Two coils of different phases lie side by side in each slot of a stator, with the pulses of a 220 V drive, about 310 V, between them. This part keeps them apart, in the slot and where they bulge out at its ends.

Distances along the slot are from the core's middle, and radii from the shaft axis.

- The gap between the coils is 3.4 mm wide with parallel sides.
- It is bounded by a closing strip at radius 53.35 mm and by the slot's film lining at 73.15 mm. Until they are varnished, each can give way by 0.15 mm.
- The coils end 106.9 mm from the middle, each way.
- At the front end, metal parts start at 110 mm; at the rear, sleeved leads cross just beyond the coils.
- The part is pushed in from one end after winding and must not buckle or cut the enamel.
- The winding is varnished afterwards and reaches 130 °C.
- Quantity: twelve a motor, 36,000 a year.

The part has to slide more than 200 mm down a narrow gap, so it needs some stiffness of its own. Thin film would insulate well enough but buckle on the way. Polyester sheet of 1 mm, laminated from oriented film, can be pushed, stands 130 °C, and leaves 1.2 mm on each side for uneven wires and for varnish to run in. The order must name that grade, as common clear polyester sheet is amorphous and softens near 75 °C.

The sheet is 19.8 mm wide and fills the gap from closing strip to lining, so no wire can cross round an edge. It still slides in, as strip and lining give way by 0.3 mm together, enough for a sheet cut up to 20.1 mm wide. It is 214 mm long and so reaches 107 mm each way: level with the ends of the coils and, in front, 3 mm short of the nearest metal. That leaves almost nothing over at the coils' ends, so it must be centred when it is pushed in.

Corners of 2 mm radius help it enter and spare the enamel. A flat outline like this is cut on a steel-rule die, which costs little.

The model, in build123d:

```python
"""Phase separator. Stands in the gap between the two coils of a slot, from closing strip to lining, and ends level with the coils.

Drawn flat: y runs along the slot from the core's middle, and x = 0 lies at radius 63.25.
"""

from build123d import *

CORE_L = 180
SLOT_FLOOR = 73.5
TIP_AT = 52
LINER_T = 0.2
LINER_PLAY = 0.15
LINER_OVER = 4
WEDGE_T = 1
WEDGE_AT = TIP_AT + LINER_PLAY + LINER_T
SADDLE_R = 3  # the wire turns over a round saddle on each end of its tooth
SADDLE_H = LINER_OVER + SADDLE_R
WOUND_L = CORE_L + 2 * SADDLE_H
SEPARATOR_T, SEPARATOR_OVER = 1, 10
SEPARATOR_L = WOUND_L + 2 * SEPARATOR_OVER
SEPARATOR_FROM, SEPARATOR_TO = WEDGE_AT + WEDGE_T, SLOT_FLOOR - LINER_PLAY - LINER_T

with BuildPart() as separator:
    with BuildSketch():
        RectangleRounded(SEPARATOR_TO - SEPARATOR_FROM, SEPARATOR_L, 2)
    extrude(amount=SEPARATOR_T)

result = separator.part
```
